Job: seal the lid of a small motor terminal box against coolant splashes, IP55. The lid comes off whenever the motor is wired, so the seal must survive being handled and used again.

Box and lid meet on flat faces, 75 mm square with 6 mm corner radii. The box wall there is 2.5 mm thick. At each corner it widens to a screw boss that reaches in to 27.3 mm from both centre lines. Four M4 screws sit at ±31.5 mm both ways and draw the lid down to a gap of about 0.85 mm. The wiring needs the rest of the mouth free. The volume is 10,000 a year.

A loose flat ring of 1 mm nitrile rubber does this: it stands coolant, and at a 0.85 mm gap it is squeezed by 15%. It is die cut in one stroke.

The outline follows the 75 mm faces. The band is 3 mm wide along the sides, 0.5 mm more than the wall, so the wall's inner edge stays covered if the gasket lies slightly off. At the corners it widens round the bosses.

The screws pass through 4.2 mm holes in the gasket, so they hold it in place while the lid goes on. The narrowest web, between a hole and the opening, is 2.4 mm. That is enough for a steel-rule die and for repeated handling.

The part in OpenSCAD (millimetres):

```openscad
// Lid gasket.

$fn = 96;

BOX_MOUTH = 75;
BOX_R = 6;
GASKET_T = 1;
LID_SCREW = 31.5;

eps = 0.01;

// A square that passes inside a screw boss at each corner.
module notched_square(half, notch, r) {
    offset(r = 1.8) offset(delta = -1.8)
        offset(r = -r) offset(delta = r)
            union() {
                square([2 * half, 2 * notch], center = true);
                square([2 * notch, 2 * half], center = true);
            }
}

// The gasket's opening, which passes inside the four lid screws.
module box_room(wall, boss) {
    notched_square(BOX_MOUTH / 2 - wall, LID_SCREW - boss, boss - 1);
}

difference() {
    linear_extrude(GASKET_T)
        offset(r = BOX_R)
            square(BOX_MOUTH - 2 * BOX_R, center = true);

    translate([0, 0, -eps])
        linear_extrude(GASKET_T + 2 * eps) {
            box_room(wall = 3, boss = 4.5);
            for (x = [-LID_SCREW, LID_SCREW], y = [-LID_SCREW, LID_SCREW])
                translate([x, y])
                    circle(4.2 / 2);
        }
}
```
